- Job: the lower of two hub plates in a six-rotor drone. It holds six arms from below and carries the power board and a tray. 100 a year.
- Datum: hub centre, bearings from +x.
- Arms stand on it at 30°, 90° and every 60° on. Each has two 1.52 mm side plates, 11.22 mm apart between centres. Their tabs point down, 1.4 mm deep, from radius 101 to 108.
- Two M3 screws come down through each arm at radii 78.5 and 97.5. With them out, the arm must draw straight outward. Nobody can hold a loose nut underneath.
- Power board below: four M3 screws at radius 38, at 60°, 120°, 240° and 300°.
- Tray posts below: six M3 at radius 61, at 0° and every 60°.
- Leads pass up at radius 56 on each arm's bearing, and at (-48, 0), in grommets for 14 mm holes.
- Load: 11.8 N of lift per arm at radius 275.

Lift acts 187 mm beyond the middle of an arm's two screws: 11.8 × 0.187 = 2.2 N m. Over their 19 mm spacing that is about 116 N a screw, which thin sheet can take. I laser-cut the plate from 1.52 mm 6061-T6, so the 1.4 mm tabs stay within its thickness.

Each arm gets a lobe 30 mm wide. The tab slots are 1.72 mm wide and open at the lobe's end, with a small lead-in, so the arm slides out. The arm screws' holes are 4.2 mm, for self-clinching nuts pressed in from below; tightening a screw draws its nut's flange against the plate.

Scallops of 39 mm radius between the lobes take away idle metal and still leave 6.4 mm outside the tray posts' holes. A 56 mm window in the middle saves more. The outline and windows are broken 0.2 mm on both faces on the router, and the plate is black anodised.

The part in CadQuery (millimetres):

```python
"""Lower plate."""

import math
import cadquery as cq

ARMS = (30, 90, 150, 210, 270, 330)  # bearing of each arm from +x
PLATE = 1.52
M3_CLEAR = 3.2
TAB_PLAY = 0.2
ARM_IN = 9.7
ARM_W = ARM_IN + 2 * PLATE
TAPER_START = 108
ROOT_TAB = 7  # in slots that are open outward: with its two screws out, an arm is drawn from the hub
BLOCK_R = 88
BLOCK_BOLTS = 19
CLINCH_HOLE = 4.2
LOBE_R, LOBE_W, LOBE_ROUND, SCALLOP = TAPER_START, 30, 4, 39
WAY_R, WAY_D = 56, 14  # cable hole at each arm
LOWER_EYE = 56
TRAY_POST_R = 61
POWER_HOLE_R, POWER_BEARINGS = 38, (60, 120, 240, 300)
POWER_WAY_X = -48  # cable hole for its lead to the flight board


def cos(degrees):
    return math.cos(math.radians(degrees))


def sin(degrees):
    return math.sin(math.radians(degrees))


def polar(radius, bearings):
    return [(radius * cos(a), radius * sin(a)) for a in bearings]


def reach(edge):
    """Distance of an upright edge from the plate's axis."""
    return math.hypot(edge.Center().x, edge.Center().y)


TRAY_POSTS = polar(TRAY_POST_R, [a - ARMS[0] for a in ARMS])
POWER_HOLES = polar(POWER_HOLE_R, POWER_BEARINGS)


def centre_plate(eye, bolt_hole):
    """What the upper and the lower plate share: six lobes, each with an arm's slots, screws and cable hole."""
    notch_r = LOBE_W / 2 / sin(30)  # where the sides of neighbouring lobes meet
    tip_r = math.hypot(LOBE_R, LOBE_W / 2)
    tip_angle = math.degrees(math.atan2(LOBE_W / 2, LOBE_R))
    outline = []
    for a in ARMS:
        outline += polar(notch_r, [a - 30]) + polar(tip_r, [a - tip_angle, a + tip_angle])

    body = cq.Workplane("XY").polyline(outline).close().extrude(PLATE)
    body = body.edges("|Z").filter(lambda e: reach(e) < LOBE_R / 2).fillet(SCALLOP)
    body = body.edges("|Z").filter(lambda e: reach(e) > LOBE_R).fillet(LOBE_ROUND)

    slot_y = (ARM_W - PLATE) / 2
    slot_w = PLATE + TAB_PLAY
    slots = (
        cq.Workplane("XY")
        .pushPoints([(LOBE_R, -slot_y), (LOBE_R, slot_y)])
        .slot2D(2 * ROOT_TAB + slot_w, slot_w)
        .extrude(PLATE)
    )
    for a in ARMS:
        body = body.cut(slots.rotate((0, 0, 0), (0, 0, 1), a))
    body = (
        body.edges("|Z")
        .filter(lambda e: LOBE_R < reach(e) < math.hypot(LOBE_R, ARM_W / 2 + 1))
        .chamfer(0.5)  # lead-in for the tabs
    )

    bolts = polar(BLOCK_R - BLOCK_BOLTS / 2, ARMS) + polar(BLOCK_R + BLOCK_BOLTS / 2, ARMS)
    return (
        body.faces(">Z")
        .workplane(origin=(0, 0, 0))
        .pushPoints(bolts)
        .hole(bolt_hole)
        .pushPoints(polar(WAY_R, ARMS))
        .hole(WAY_D)
        .pushPoints([(0, 0)])
        .hole(eye)
    )


result = (
    centre_plate(LOWER_EYE, CLINCH_HOLE)
    .faces(">Z")
    .workplane(origin=(0, 0, 0))
    .pushPoints(POWER_HOLES + TRAY_POSTS)
    .hole(M3_CLEAR)
    .pushPoints([(POWER_WAY_X, 0)])
    .hole(WAY_D)
)
```
